This is the central body of a tiny position servo; it lines up motor, angle sensor and gear pins. 500,000 a year, used dry. Heights are from the servo's bottom, x from its middle.

- Fills 4.8 to 13.0 between two covers, inside a 20.5 x 9.2 mm opening.
- Motor: 6.0 across, x = 6.05, front face at 10.8, shaft up.
- Sensor: 6.4 across, 2.6 thick, square end towards the motor, x = -5.6, top at 11.2; three legs down at x = -7.85, 1.27 apart; 20 N push.
- Steel pins: 0.8 at x = 2.85 from 11.05; 1.0 at x = -1.2 from 10.3.
- Gears: undersides at 11.64 and 11.54 on those pins, the second 6.65 across; 6.85 across at 12.54 over the sensor.
- Circuit board: 10.75 x 6.7 x 0.8, underside at 4.8, from x = -8.85, where both its corners are notched 1.16 x 1.26 round the corner holes.
- Flat lead, three 0.9 cores, rests at 1.05 in the lower cover's 3.0 slot (open to 4.8) at the sensor's end; grip it.
- Covers locate, and 1.0 mm screws pass, at (±8.7, ±3.1).

Motor seat, sensor pocket and pin sockets sit in one ABS injection moulding, so their positions come from one tool. All features open up or down, with the parting at the lower seam.

The motor's seat tapers for draft, and three crush ribs centre the can while glue sets. About 1.2 mm of wall remains on its two long sides and 0.8 at the case's end. A 1.05 mm floor stops its front face and has a 3.0 mm hole for the shaft.

The sensor drops into a keyed pocket with 0.02 mm of play. The pocket's 1.05 mm floor takes the 20 N push, and a slot lets the legs through.

Each pin stands in a blind socket inside a small raised pad, so a gear rubs on a narrow ring. The pad at x = 2.85 has a flat where the 6.65 mm gear passes.

The corner holes are 1.15 mm across, cored from both ends; at mid-height they still clear a 1.0 mm screw by 0.06. The board lies in a rebate under ribs. A tongue reaches down to 1.75 and squeezes the lead by 0.2 mm.

CAD program (build123d, mm):

```python
"""Middle case."""

import math
from collections import namedtuple
from build123d import *

CASE_L, CASE_W = 20.0, 8.75
WALL = 1.05
DRAFT = 0.6  # degrees
CORNER_R = 0.3
INSIDE_R = 0.25
LEAD_IN = 0.1
SEAM_Z = 4.8
DECK_Z = 13.0
BOSS_B_D = 2.2
CORNER_X, CORNER_Y = 8.7, 3.1
SCREW_CORNERS = [(CORNER_X, -CORNER_Y), (-CORNER_X, CORNER_Y)]
PEG_CORNERS = [(CORNER_X, CORNER_Y), (-CORNER_X, -CORNER_Y)]
CORNER_HOLE_D = 1.15
TOP_POST_R = 1.1
MIDDLE_POST_R = 0.95
SLOT_W, SLOT_PLAY, LEAD_PINCH = 3.0, 0.1, 0.2  # way out for the lead, and the tongue's grip on it
Toothing = namedtuple("Toothing", "teeth shift tip_d")
Mesh = namedtuple("Mesh", "module centres pinion wheel clearance")  # clearance: modules left under the mate's tip
SHARED_CENTRES = 4.4  # the last three meshes share the output line and pin B
MESHES = [
    Mesh(0.15, 3.2, Toothing(10, 0.2, 1.85), Toothing(33, -0.6, 5.08), 0.35),
    Mesh(0.15, 4.05, Toothing(11, 0.25, 2.0), Toothing(43, -0.46, 6.65), 0.3),
    Mesh(0.2, SHARED_CENTRES, Toothing(11, 0.2, 2.65), Toothing(33, -0.25, 6.85), 0.15),
    Mesh(0.25, SHARED_CENTRES, Toothing(10, 0.4, 3.15), Toothing(24, 0.2, 6.6), 0.15),
    Mesh(0.3, SHARED_CENTRES, Toothing(9, 0.25, 3.4), Toothing(20, -0.11, 6.5), 0.15),
]
OUTPUT_X = -5.6
PIN_B_X = OUTPUT_X + SHARED_CENTRES
PIN_A_X = PIN_B_X + MESHES[1].centres
MOTOR_X = PIN_A_X + MESHES[0].centres
PIN_A_D = 0.8
PIN_A_Z = 11.05
PIN_B_D = 1.0
PIN_B_Z = 10.3
SEAT_PLAY, GLUE_PLAY = 0.15, 0.02  # round a trapped or ribbed part; in a glued pocket that locates
RIB_R, RIB_BITE = 0.2, 0.04  # crush ribs
END_PLAY = 0.04
RIM_GAP, ROOM_GAP = 0.08, 0.15  # left between two wheels when both have floated toward each other; from a wheel to the case
PAD_A_Z, PAD_B_Z, THRUST_LAND = 11.6, 11.5, 0.3  # pads round the pins, sunk below the upper seam for the sake of wide teeth
WHEEL_T = 0.8
GEAR_2_Z = PAD_B_Z + END_PLAY
GEAR_3_Z = GEAR_2_Z + WHEEL_T + 3 * END_PLAY + RIM_GAP
MOTOR_D = 6.0
MOTOR_HOLE_D, MOTOR_GRIP, MOTOR_SLEEVE_D = 3.0, 2.7, 8.0
SEAT_Z = 10.8  # the motor's front face
WELL_Z = PAD_B_Z - ROOM_GAP  # the floor under the gears
POT_Z = WELL_Z - ROOM_GAP  # the potentiometer's top face
ROOM_END_X = 2.9
POT_D = 6.4
POT_H = 2.6
POT_CORNER_R = 0.5
POT_LEG_X = -2.25
LEG_SLOT_W, LEG_SLOT_L = 1.0, 3.6
BOARD_X0, BOARD_X1, BOARD_W, BOARD_T, BOARD_R = -8.85, 1.9, 6.7, 0.8, 0.5
BOARD_PLAY = 0.06  # in its rebate
BOARD_NOTCH_R = MIDDLE_POST_R + BOARD_PLAY
RIB_XS, RIB_W, RIB_Y = (-7.75, 1.0), 0.8, 2.9  # ribs that trap the board
PAD_PITCH = 1.27
POT_PADS = [(OUTPUT_X + POT_LEG_X, k * PAD_PITCH) for k in (1, 0, -1)]
CORE_D = 0.9
UP = (Align.CENTER, Align.CENTER, Align.MIN)
DOWN = (Align.CENTER, Align.CENTER, Align.MAX)


def level(z):
    return Plane.XY.offset(z)


def lean(height):
    """How far a drafted wall moves over that height."""
    return height * math.tan(math.radians(DRAFT))


def drafted(outline, start, end, radius=0.0):
    """The outline's faces extruded from height start to height end, narrowing by the mould's draft, with that radius round the far end."""
    prisms = []
    for face in outline.faces():
        with BuildPart(mode=Mode.PRIVATE) as prism:
            extrude(Pos(0, 0, start) * face, amount=end - start, dir=(0, 0, 1))
            draft(prism.faces().filter_by(Plane.XY, reverse=True), Plane((0, 0, start), z_dir=(0, 0, end - start)), DRAFT)
            if radius:
                fillet(prism.edges().group_by(Axis.Z)[-1 if end > start else 0], radius)
        prisms.append(prism.part)
    return prisms


def sharp_corners(sketch):
    """The vertices at which an outline kinks."""
    edges = sketch.edges()
    meeting = lambda v: [e.tangent_at(t) for e in edges for t in (0, 1) if (e @ t - Vector(v)).length < 1e-5]
    return [v for v in sketch.vertices() if Vector.cross(*meeting(v)).length > 0.01]


def rims(part, z, radius, centres):
    """The round edges of that radius at height z, about the given centres."""
    rounds = part.edges().filter_by(GeomType.CIRCLE).filter_by(lambda e: abs(e.radius - radius) < 0.02)
    return [e for e in rounds if any((e.arc_center - Vector(x, y, z)).length < 0.01 for x, y in centres)]


def corner_squares(radius):
    """Rounded squares that fill the four corners round the screw and peg holes."""
    side = 4 * radius
    with BuildSketch(mode=Mode.PRIVATE) as corners:
        with GridLocations(2 * (CORNER_X + radius), 2 * (CORNER_Y + radius), 2, 2):
            RectangleRounded(side, side, radius)
    return corners.sketch


def room_outline(post_r, wall=WALL, beside_motor=False):
    """The inside of a case part at its seam."""
    with BuildSketch(mode=Mode.PRIVATE) as room:
        Rectangle(CASE_L - 2 * wall, CASE_W - 2 * wall)
        with Locations(*SCREW_CORNERS, *PEG_CORNERS):
            Circle(post_r, mode=Mode.SUBTRACT)
        if beside_motor:
            with Locations((ROOM_END_X, 0)):
                Rectangle(CASE_L, CASE_L, align=(Align.MIN, Align.CENTER), mode=Mode.SUBTRACT)
            with Locations((MOTOR_X, 0)):
                Circle(MOTOR_SLEEVE_D / 2, mode=Mode.SUBTRACT)
        fillet(sharp_corners(room), INSIDE_R + LEAD_IN)
    return room.sketch


def room_for(gear):
    """The diameter that the case leaves free round a wheel or pinion."""
    return gear.tip_d + 2 * ROOM_GAP


def bay(x, gear):
    """The round room that a wheel or pinion needs."""
    with BuildSketch(mode=Mode.PRIVATE) as room:
        with Locations((x, 0)):
            Circle(room_for(gear) / 2)
    return room.sketch


def pot_outline(grow=0.0):
    """The potentiometer's body: round, with a square end that keys it."""
    with BuildSketch(mode=Mode.PRIVATE) as outline:
        Circle(POT_D / 2 + grow)
        Rectangle(POT_D / 2 + grow, POT_D + 2 * grow, align=(Align.MIN, Align.CENTER))
        fillet(outline.vertices().group_by(Axis.X)[-1], POT_CORNER_R)
    return outline.sketch


def board_outline(grow=0.0):
    with BuildSketch(mode=Mode.PRIVATE) as outline:
        with Locations(((BOARD_X0 + BOARD_X1) / 2, 0)):
            Rectangle(BOARD_X1 - BOARD_X0 + 2 * grow, BOARD_W + 2 * grow)
        add(corner_squares(BOARD_NOTCH_R - grow), mode=Mode.SUBTRACT)
        fillet(outline.vertices().group_by(Axis.X)[-1], BOARD_R)
    return outline.sketch


def rib_outline():
    with BuildSketch(mode=Mode.PRIVATE) as ribs:
        reach = CASE_W / 2 - WALL / 2 - RIB_Y
        with Locations(*((x, side * (RIB_Y + reach / 2)) for x in RIB_XS for side in (-1, 1))):
            Rectangle(RIB_W, reach)
    return ribs.sketch


ledge_z, under_z, floor_z = POT_Z - POT_H, WELL_Z - WALL, SEAT_Z + WALL
corners = SCREW_CORNERS + PEG_CORNERS
with BuildPart() as case:
    with BuildSketch(mode=Mode.PRIVATE) as rim:
        RectangleRounded(CASE_L, CASE_W, CORNER_R)
    add(drafted(rim.sketch, SEAM_Z, DECK_Z))
    # room and rebate for the board
    add(drafted(room_outline(MIDDLE_POST_R, beside_motor=True), SEAM_Z, under_z, INSIDE_R), mode=Mode.SUBTRACT)
    with BuildSketch(level(SEAM_Z)):
        add(board_outline(BOARD_PLAY))
    extrude(amount=BOARD_T + SEAT_PLAY, mode=Mode.SUBTRACT)
    add(drafted(rib_outline(), under_z, SEAM_Z + BOARD_T + SEAT_PLAY))
    # gear room, with wells for the wheels of gears 3 and 2 and the pinion of gear 1
    add(drafted(room_outline(TOP_POST_R, WALL + lean(DECK_Z - SEAM_Z)), DECK_Z, floor_z), mode=Mode.SUBTRACT)
    for x, gear, z in ((OUTPUT_X, MESHES[2].wheel, GEAR_3_Z - ROOM_GAP), (PIN_B_X, MESHES[1].wheel, WELL_Z), (PIN_A_X, MESHES[1].pinion, WELL_Z)):
        add(drafted(bay(x, gear), DECK_Z, z), mode=Mode.SUBTRACT)
    # keyed pocket of the potentiometer, whose floor takes the push of a horn and passes the legs
    with BuildSketch(mode=Mode.PRIVATE) as block:
        with Locations(((WALL - CASE_L) / 2, 0)):
            Rectangle(CASE_L / 2 + OUTPUT_X + (POT_D + WALL) / 2, CASE_W - WALL, align=(Align.MIN, Align.CENTER))
    add(drafted(block.sketch, under_z, ledge_z - WALL))
    with Locations((PIN_B_X, 0, under_z)):
        Cylinder(BOSS_B_D / 2, under_z - PIN_B_Z + WALL, align=DOWN)
    with BuildSketch(level(ledge_z)):
        with Locations((OUTPUT_X, 0)):
            add(pot_outline(GLUE_PLAY / 2))
    extrude(amount=POT_H, mode=Mode.SUBTRACT)
    add(drafted(Pos(OUTPUT_X, 0) * pot_outline(SEAT_PLAY / 2), DECK_Z, POT_Z), mode=Mode.SUBTRACT)
    with BuildSketch(level(ledge_z)):
        with Locations(POT_PADS[1]):
            SlotOverall(LEG_SLOT_L, LEG_SLOT_W, rotation=90)
    extrude(amount=-WALL, mode=Mode.SUBTRACT)
    # seat of the motor: three crush ribs centre it while the glue sets
    seat = (MOTOR_D + SEAT_PLAY) / 2
    with Locations((MOTOR_X, 0, SEAM_Z)):
        Cone(seat + lean(SEAT_Z - SEAM_Z), seat, SEAT_Z - SEAM_Z, align=UP, mode=Mode.SUBTRACT)
    with Locations((MOTOR_X, 0, SEAT_Z)):
        with PolarLocations(MOTOR_D / 2 - RIB_BITE + RIB_R, 3, start_angle=60):
            Cylinder(RIB_R, MOTOR_GRIP, align=DOWN)
        Cylinder(MOTOR_HOLE_D / 2, WALL, align=UP, mode=Mode.SUBTRACT)
    # thrust pads and the pins' sockets
    for x, d, z, pad_z in ((PIN_A_X, PIN_A_D, PIN_A_Z, PAD_A_Z), (PIN_B_X, PIN_B_D, PIN_B_Z, PAD_B_Z)):
        with Locations((x, 0, pad_z)):
            Cylinder(d / 2 + THRUST_LAND, pad_z - WELL_Z, align=DOWN)
            Cylinder(d / 2, pad_z - z, align=DOWN, mode=Mode.SUBTRACT)
        chamfer(rims(case, pad_z, d / 2, [(x, 0)]), LEAD_IN / 2)
    # flat on the pad of pin A, where the teeth of gear 2 pass
    with Locations((PIN_B_X + MESHES[1].wheel.tip_d / 2 + RIM_GAP, 0, WELL_Z)):
        Box(THRUST_LAND, PIN_A_D, PAD_A_Z - WELL_Z, align=(Align.MAX, Align.CENTER, Align.MIN), mode=Mode.SUBTRACT)
    # corner holes for screws and pegs, cored from both ends
    half = (DECK_Z - SEAM_Z) / 2
    with Locations(*((x, y, SEAM_Z + half) for x, y in corners)):
        Cone(CORNER_HOLE_D / 2 - lean(half), CORNER_HOLE_D / 2, half, align=UP, mode=Mode.SUBTRACT)
        Cone(CORNER_HOLE_D / 2, CORNER_HOLE_D / 2 - lean(half), half, align=DOWN, mode=Mode.SUBTRACT)
    # tongue that closes the bottom cover's slot on the lead
    with BuildSketch(mode=Mode.PRIVATE) as tongue:
        with Locations(((WALL - CASE_L) / 2, 0)):
            Rectangle(WALL, SLOT_W - 2 * SLOT_PLAY)
    add(drafted(tongue.sketch, SEAM_Z, WALL + CORE_D - LEAD_PINCH))

result = case.part
```
